This part turns a wind sensor's upper shaft into the wind. Datum: shaft axis, head's flat top (z = 0).

- Shaft: 2.99 mm, flat 1 mm from the axis between z = 15.5 and its end at 25.5. In it, a closed notch, 0.5 mm deep, 3.5 mm long, centred at z = 19.
- Head: neck of radius 19 to z = 5; bearing tower of radius 6 to z = 14.5. Stay 0.5 mm clear of both; keep spray off the bearing without rubbing. The shaft's clip, which turns with it, reaches z = 15.1.
- Nose weight: 13.7 g, centre of mass 4.3 mm ahead of its 13.5 mm shoulder, shank 8.5 x 7.5 mm.
- Centre of mass with weight and fasteners within 0.5 mm of the axis.
- Return torque at 2 m/s, 5 degrees off: at least 0.09 mN m.
- Room: 131 mm radius, z = 87.
- Fitted aloft with a small key, one way only. Sun, 55 m/s, 3,000 a year.

The fin has about 30 cm², and its lift acts some 80 mm behind the axis: 2.45 Pa x 0.003 m² x 0.175 (lift at 5 degrees) x 0.08 m gives 0.1 mN m. It is 2 mm thick, on a 4.8 mm boom.

ASA stands sunlight. The mould parts along the fin, and slides hollow the dome and nose. The dome's rim hangs 1.3 mm above the head and overlaps its neck by 3.7 mm; a shroud of 6.9 mm inner radius hangs round the bearing tower.

The weight is pressed into an 8.4 mm bore, with its shoulder 38 mm ahead of the axis, where it balances the tail.

A D-bore fixes the angle. The hub starts 0.4 mm above the shaft's clip, and the two turn together. A slot beside it holds an M3 square nut, so the set screw runs in steel and its tip enters the notch. Three 1.3 mm ribs opposite, and a hollow shifted 0.3 mm toward the screw, balance screw and nut.

The model, in FreeCAD:

```python
"""Vane. Its z = 0 lies on the shaft's axis, 22.5 mm below the head's flat top; the nose points to -x."""

import FreeCAD as App
import Part
from FreeCAD import Vector
from math import radians, sqrt, tan

DRAFT, BLEND = 1, 1
HEAD_R = 27.3
FLAT_Y = -1
HUB_BORE = 3.1
VANE_SHAFT = (15, 48)
NOTCH_Y = -0.5
SQUARE_W, SQUARE_T, SQUARE_Y = 5.5, 1.8, -4  # DIN 562 M3 nut of a set screw, and the wall that it bears on
NUT_BLOCK_W = 8.6
DOME = [(23.3, 23.8), (20.3, 31.5), (15.2, 41), (8.8, 48), (0, 51)]
DOME_WALL, DOME_SHIFT = 2.1, 0.3  # the hollow lies toward the set screw, to balance it
BALLAST_T, BALLAST_ANGLES = 1.3, (60, 90, 120)  # ribs opposite the set screw
SHROUD_R, SHROUD_T, SHROUD_Z = 6.9, 1.1, 32  # hangs over the top bearing as a second labyrinth
BOOM_Z, BOOM_D, BOOM_END = 40.5, 4.8, 98
FIN_T, FIN_ROUND, FIN_TOP = 2, 0.7, 109
FIN_ROOT, FIN_WAIST, FIN_FRONT, FIN_BACK = 19, (66.5, 69), 96.5, 131
NOSE_D = 13.5
NOSE_X = -38
SHANK_D, SHANK_L, SHANK_GRIP = 8.5, 7.5, 0.1  # knurled
VANE_SCREW_Z = 41.5
VANE_HUB_Z, HUB_D, RIB_W = 38, 7.5, 5.6

ORIGIN = Vector(0, 0, 0)
X_AXIS, Y_AXIS, Z_AXIS = Vector(1, 0, 0), Vector(0, 1, 0), Vector(0, 0, 1)


def lean(height, degrees=DRAFT):
    return abs(height) * tan(radians(degrees))


def turned(*outline):
    """A body of revolution about z, from corners (r, z)."""
    points = [Vector(r, 0, z) for r, z in outline]
    return Part.Face(Part.makePolygon(points + points[:1])).revolve(ORIGIN, Z_AXIS, 360)


def pin(d, start, end, draft=0.6):
    """A round pin on z that is d across at its end and widens toward its start."""
    return turned((0, start), (d / 2 + lean(end - start, draft), start), (d / 2, end), (0, end))


def rectangle(width, depth, z):
    x, y = width / 2, depth / 2
    return Part.makePolygon([Vector(-x, -y, z), Vector(x, -y, z), Vector(x, y, z), Vector(-x, y, z), Vector(-x, -y, z)])


def flared(width, depth, start, end):
    """A block on z that is width by depth at its start and widens toward its end."""
    spread = 2 * lean(end - start, 0.6)
    return Part.makeLoft(
        [rectangle(width, depth, start), rectangle(width + spread, depth + spread, end)], True, True
    )


def d_bar(d, start, end, flat):
    half = sqrt((d / 2) ** 2 - flat ** 2)
    left, right = Vector(-half, flat, start), Vector(half, flat, start)
    arc = Part.Arc(right, Vector(0, d / 2, start), left)
    outline = Part.Wire([Part.makeLine(left, right), arc.toShape()])
    return Part.Face(outline).extrude(Vector(0, 0, end - start))


def dome(inset=0):
    (rim, base), crown = DOME[0], DOME[-1][1]
    points = [
        Vector(r * (1 - inset / rim), 0, base + (z - base) * (1 - inset / (crown - base))) for r, z in DOME
    ]
    curve = Part.BSplineCurve()
    curve.interpolate(Points=points, InitialTangent=Vector(-0.33, 0, 1), FinalTangent=Vector(-1, 0, 0))
    axis = Part.makeLine(points[-1], Vector(0, 0, base))
    floor = Part.makeLine(Vector(0, 0, base), points[0])
    return Part.Face(Part.Wire([curve.toShape(), axis, floor])).revolve(ORIGIN, Z_AXIS, 360)


def on_nose_axis(body):
    """Lays a body on z along the axis of the nose, upward to the front."""
    return body.rotated(ORIGIN, Y_AXIS, -90).translated(Vector(0, 0, BOOM_Z))


def screw_hole(z, reach=HEAD_R):
    """The way of a set screw and its key, from outside to the nut."""
    return pin(3.2, reach, -SQUARE_Y).rotated(ORIGIN, X_AXIS, 90).translated(Vector(0, 0, z))


def shaft_seat(z, low, high):
    """A hub's D-bore, and the slots, open below, for the square nut and the tip of the set screw at height z."""
    seat = d_bar(HUB_BORE, low, high, FLAT_Y - 0.1)
    for width, depth in ((SQUARE_W + 0.1, SQUARE_T + 0.1), (3.2, NOTCH_Y - SQUARE_Y)):
        slot = flared(width, depth, z + width / 2, low)
        seat = seat.fuse(slot.translated(Vector(0, SQUARE_Y + depth / 2, 0)))
    return seat


def nut_block(start, end, length):
    """The walls round a square nut; they grow from the hub's shell at height end."""
    return flared(NUT_BLOCK_W, length, start, end).translated(Vector(0, -length / 2, 0))


def dome_room():
    """The hollow of the vane, less its hub, shroud and ribs."""
    crown, half, outer = DOME[-1][1], RIB_W / 2, SHROUD_R + SHROUD_T
    rib, draft = half + lean(crown - VANE_SCREW_Z), lean(crown - SHROUD_Z, 0.6)
    shroud = turned((SHROUD_R, SHROUD_Z), (outer, SHROUD_Z), (outer + draft, crown), (SHROUD_R - draft, crown))
    shroud = shroud.rotated(ORIGIN, Z_AXIS, 90)  # hides the seam of its outside in the middle rib
    left, right = Vector(-half, -SHROUD_R, VANE_SCREW_Z), Vector(half, -SHROUD_R, VANE_SCREW_Z)
    arc = Part.Arc(left, Vector(0, -SHROUD_R, VANE_SCREW_Z - half), right)
    sides = Part.makePolygon([right, Vector(rib, -SHROUD_R, crown), Vector(-rib, -SHROUD_R, crown), left])
    screw_rib = Part.Face(Part.Wire([arc.toShape()] + sides.Edges)).extrude(Vector(0, -HEAD_R, 0))
    room = (
        dome(DOME_WALL)
        .rotated(ORIGIN, Z_AXIS, -90)
        .translated(Vector(0, -DOME_SHIFT, 0))
        .cut(shroud)
        .cut(pin(HUB_D, crown, VANE_HUB_Z, DRAFT))
        .cut(nut_block(VANE_HUB_Z, crown, SHROUD_R + 0.2))
        .cut(screw_rib)
    )
    ballast = flared(HEAD_R, BALLAST_T, SHROUD_Z, crown).translated(Vector(outer - 0.5 + HEAD_R / 2, 0, 0))
    for angle in BALLAST_ANGLES:
        room = room.cut(ballast.rotated(ORIGIN, Z_AXIS, angle))
    return room


def nose_bore():
    """The weight's seat, and the hollow behind it as far as the dome."""
    mouth, seat = -NOSE_X, (SHANK_D - SHANK_GRIP) / 2
    bore = turned((0, mouth), (seat, mouth), (seat, mouth - SHANK_L), (seat - 0.3, 0), (0, 0))
    return on_nose_axis(bore).cut(dome())


crown, fin_base = DOME[-1][1], BOOM_Z + BOOM_D / 2 - 0.7

vane = (
    dome()
    .common(Part.makeCylinder(DOME[0][0] - 0.2, 2 * crown))  # blunts the rim
    .fuse(on_nose_axis(pin(NOSE_D, 0, -NOSE_X, 0.3)))
)
nose_root = [e for e in vane.Edges if all(NOSE_X + 1 < v.X < -1 for v in e.Vertexes)]
vane = vane.makeFillet(BLEND, nose_root).cut(nose_bore())

boom = Part.makeCylinder(BOOM_D / 2, BOOM_END, Vector(0, 0, BOOM_Z), X_AXIS)
boom = boom.makeFillet(1, [e for e in boom.Edges if e.BoundBox.XMin > BOOM_END - 1])

root, front = Vector(FIN_ROOT, -FIN_T / 2, fin_base), Vector(FIN_FRONT, -FIN_T / 2, FIN_TOP)
arc = Part.Arc(root, Vector(FIN_WAIST[0], -FIN_T / 2, FIN_WAIST[1]), front)
sides = Part.makePolygon([
    front,
    Vector(FIN_BACK, -FIN_T / 2, FIN_TOP),
    Vector(BOOM_END - 1.2, -FIN_T / 2, fin_base),
    root,
])
blade = Part.Face(Part.Wire([arc.toShape()] + sides.Edges)).extrude(Vector(0, FIN_T, 0))
for x, radius in ((FIN_FRONT, 10), (FIN_BACK, 3)):
    corner = Vector(x, 0, FIN_TOP)
    blade = blade.makeFillet(radius, [e for e in blade.Edges if (e.CenterOfMass - corner).Length < 0.01])
rims = [
    e for e in blade.Edges
    if abs(e.CenterOfMass.y) > FIN_T / 4 and e.CenterOfMass.z > fin_base + 0.1
]
blade = blade.makeFillet(FIN_ROUND, rims)

vane = (
    vane.fuse(boom)
    .fuse(blade)
    .cut(dome_room())
    .cut(shaft_seat(VANE_SCREW_Z, VANE_HUB_Z, VANE_SHAFT[1]))
    .cut(screw_hole(VANE_SCREW_Z))
    .removeSplitter()
)

result = vane
Part.show(result)
```
